- A sheet-steel cap shields the base of each outrigger cylinder and rises with the leg. This part is the cap's hinge axis on the frame.
- Along the axis, measured from the cap's middle, two 20 mm frame plates have their mid-planes at −49 and +85 mm. The axis crosses them 6° off square.
- The plates have metal to a radius of 25 mm round the axis.
- The cap is 3 mm thick and has a 12.5 mm hole in each side. Its inner faces stand 260 mm apart at the hinge.
- It swings through 76°, weighs less than 10 kg and gets hit by rubble.
- The cap must come off with hand tools.
- 400 needed a year.

Rubble will bend caps, so the cap has to unscrew while its axis stays on the frame. I use one bar through both plates, welded to them. That keeps the two hinge points in line without a jig for separate studs.

It is solid S355, 28 mm in diameter, turned to 256 mm. Solid bar leaves 9 mm of metal round an M10 thread in each end, and it stays inside the 25 mm that the plates offer. The threads are 20 mm deep. A 12 mm shoulder screw in each end passes through the cap's hole, so the sheet turns on a smooth shank and the screw can be tightened hard without clamping it.

The ends stop about 2 mm short of the cap's inner faces. A slightly bent cap still swings. A 1 mm chamfer at each end helps the bar through the plates.

The part in build123d (millimetres):

```python
"""Leg cap tube."""

import math
from collections import namedtuple
from build123d import *

COARSE = {4: 0.7, 5: 0.8, 6: 1, 8: 1.25, 10: 1.5, 12: 1.75, 16: 2, 20: 2.5, 22: 2.5, 24: 3}
CAP_HINGE = (-187, 196)
CAP_TUBE_D = 28
CAP_HALF = 125
CAP_TAPER = 2.5
CAP_SHEET = 3
Eye = namedtuple("Eye", "x y r")
SIDE = Plane.XZ


def sin(angle):
    return math.sin(math.radians(angle))


def cos(angle):
    return math.cos(math.radians(angle))


def tan(angle):
    return math.tan(math.radians(angle))


def swung(origin, angle, u, v=0):
    """The point u along and v across a link that leaves origin at angle."""
    return origin[0] + u * cos(angle) - v * sin(angle), origin[1] + u * sin(angle) + v * cos(angle)


def heading(a, b):
    return math.degrees(math.atan2(b[1] - a[1], b[0] - a[0]))


def outline(*stations):
    """A face through corners (x, y), rounded corners (x, y, r) and, counter-clockwise, round ends Eye(x, y, r)."""
    wheels = [s if isinstance(s, Eye) else Eye(s[0], s[1], 0) for s in stations]
    runs = []
    for a, b in zip(wheels, wheels[1:] + wheels[:1]):
        out = heading(a, b) - math.degrees(math.acos((a.r - b.r) / math.dist(a[:2], b[:2])))
        runs.append((swung(a, out, a.r), swung(b, out, b.r), out))
    edges = []
    for wheel, before, after in zip(wheels, runs[-1:] + runs, runs):
        if wheel.r:
            edges.append(Edge.make_three_point_arc(before[1], swung(wheel, before[2] + (after[2] - before[2]) % 360 / 2, wheel.r), after[0]))
        edges.append(Edge.make_line(after[0], after[1]))
    face = Face(Wire(edges))
    for s in stations:
        if len(s) == 3 and s[2] and not isinstance(s, Eye):
            face = face.fillet_2d(s[2], [min(face.vertices(), key=lambda v: math.dist((v.X, v.Y), s[:2]))])
    return face if face.normal_at().Z > 0 else -face


def section(*profile):
    """The half section (z, diameter) of a turned piece, to revolve about Z."""
    return SIDE * outline(*[(d / 2, z) for z, d in profile])


def along(point, direction):
    return Location(Plane(point, z_dir=direction))


def tap(places, size, depth, pitch=None):
    """Blind tapped holes; each place looks into the metal."""
    pitch = pitch or COARSE[size]
    with Locations(*places):
        Cylinder(size / 2, depth, align=(Align.CENTER, Align.CENTER, Align.MIN), mode=Mode.SUBTRACT)
        Cylinder(round(size - pitch, 1) / 2, depth + 3 * pitch, align=(Align.CENTER, Align.CENTER, Align.MIN), mode=Mode.SUBTRACT)


CAP_TUBE_HALF = CAP_HALF - CAP_HINGE[0] * tan(CAP_TAPER) - CAP_SHEET - 2

with BuildPart() as tube:
    revolve(section((-CAP_TUBE_HALF, 0), (-CAP_TUBE_HALF, CAP_TUBE_D - 2), (1 - CAP_TUBE_HALF, CAP_TUBE_D), (CAP_TUBE_HALF - 1, CAP_TUBE_D),
                    (CAP_TUBE_HALF, CAP_TUBE_D - 2), (CAP_TUBE_HALF, 0)), Axis.Z)
    tap([along((0, 0, side * CAP_TUBE_HALF), (0, 0, -side)) for side in (1, -1)], 10, 20)

result = tube.part
```
